- Where: on the pivot pin of a wheel rocker, inside a pallet truck's fork.
- Job: keep the pin from creeping out sideways. It must release with a hand tool from above, because the pin is drawn whenever a wheel is changed.
- Pin: 20 mm diameter, 176 mm long, a sliding fit through both tray walls. It may take one cross thread up to M5.
- Gap: 71 mm along the pin, from the inner tray wall to the rocker's side plate. The plate swings ±3° and must stay free.
- Beside the pin: gearbox cases 18 mm from its axis on both sides, swinging with the rocker. Above it: the fork cover, 26 mm from the axis.
- Force along the pin: about 0.5 kN, from friction.
- Dirt from the wheels. 400 a year.

A sleeve that is shut in between wall and side plate can't go anywhere, so a pin screwed to it can't either. I make it 70 mm long, which leaves 1 mm of play in the 71 mm gap and lets the rocker swing.

The bore is 20.1 mm, to slip over the pin by hand. The outside is 28 mm, 4 mm from each gearbox case at rest.

One M5 screw passes through the sleeve's wall at mid-length into a cross thread in the pin. It faces up, so a hexagon key reaches it once the cover is off. A 10 mm spot face, 1.5 deep, gives its head a flat seat on the round sleeve. In shear the screw carries 500 N on about 14 mm², or 36 MPa.

The load is small, so free-cutting steel will do. The sleeve is turned from bar, drilled and spot-faced, and blackened.

The part in CadQuery (millimetres):

```python
"""Long spacer. z runs along the pin, from the end at the inner tray wall; y points up."""

import cadquery as cq

CLEAR = {3: 3.4, 4: 4.5, 5: 5.5, 6: 6.6, 8: 9}
TRAY_HALF = 83
CHEEK_T = 16
INNER_CHEEK_X = 4
ROCKER_D = 20
KEEPER_SUNK = 1.5
SLEEVE_D = 28


def tube(outside, bore, length, edge=0):
    part = cq.Workplane("XY").circle(outside / 2).circle(bore / 2).extrude(length)
    if edge:
        part = part.edges("%CIRCLE").chamfer(edge)
    return part


LONG_SPACER = TRAY_HALF + INNER_CHEEK_X - CHEEK_T - 1

keeper = (0, SLEEVE_D / 2, LONG_SPACER / 2)
spacer = (
    tube(SLEEVE_D, ROCKER_D + 0.1, LONG_SPACER, 0.5)
    .copyWorkplane(cq.Workplane("ZX", origin=keeper))
    .cboreHole(CLEAR[5], 10, KEEPER_SUNK, SLEEVE_D / 2)
)

result = spacer
```
